Needed: 30 discs a year for the parking brake at a manipulator's elbow. The disc hangs under the fixed elbow housing, and a caliper on the moving arm grips it.

All sizes are from the elbow axis. The housing's lower face is 120 mm across, with eight M6 threads on a 105 mm circle and a 90 mm seal flush in its bore. A 70 mm shaft turns inside the seal. The caliper's two linings are 36 mm across, centred at 150 mm radius, and press with about 1.4 kN each; friction is 0.4. Its throat is 18 mm wide and closes at 174 mm radius.

The brake must hold at least 140 N m. An end stop hangs from the disc on an M16 screw at 100 mm radius, and fitters want to move it round in steps of 30 degrees. The brake may stand shut for weeks, in the open shop air.

Holding torque is 2 x 0.4 x 1,400 x 0.15 = 168 N m, so the given radius is enough. A disc of 340 mm covers the linings with 2 mm to spare, and clears the throat's end by 4 mm.

Friction faces can't be painted, and plain steel would rust under shut linings. I therefore use 304 stainless plate, laser-cut and then faced on both sides to 9 mm. This leaves 4.5 mm either side in the throat.

The 80 mm bore clears the shaft by 5 mm and still overlaps the seal, which it keeps from working out. Eight 6.6 mm holes take the housing screws. Twelve 17.5 mm holes on a 200 mm circle give the stop its 30 degree steps, and end 23 mm inside the path of the linings.

CAD program (OpenSCAD, mm):

```openscad
// Brake disc.

$fn = 96;

CLEAR_6 = 6.6;    // ISO 273, medium
CLEAR_16 = 17.5;
DISC_D = 340;
DISC_T = 9;
DISC_STOP_PCD = 200;
DISC_STOP_HOLES = 12;
SMALL_SEAL_BORE = 70;
HUB_PCD = 105;
DISC_SCREWS = 8;
HUB_DISC_BORE = SMALL_SEAL_BORE + 10;

// Round holes, to take out of a sketch.
module bolt_circle(count, pcd, diameter, first = 0) {
    for (k = [0 : count - 1])
        rotate(first + k * 360 / count)
            translate([pcd / 2, 0])
                circle(d = diameter);
}

linear_extrude(height = DISC_T)
    difference() {
        circle(d = DISC_D, $fn = 360);
        circle(d = HUB_DISC_BORE, $fn = 180);
        bolt_circle(DISC_SCREWS, HUB_PCD, CLEAR_6, 45);
        // a stop bolts through any of these
        bolt_circle(DISC_STOP_HOLES, DISC_STOP_PCD, CLEAR_16);
    }
```
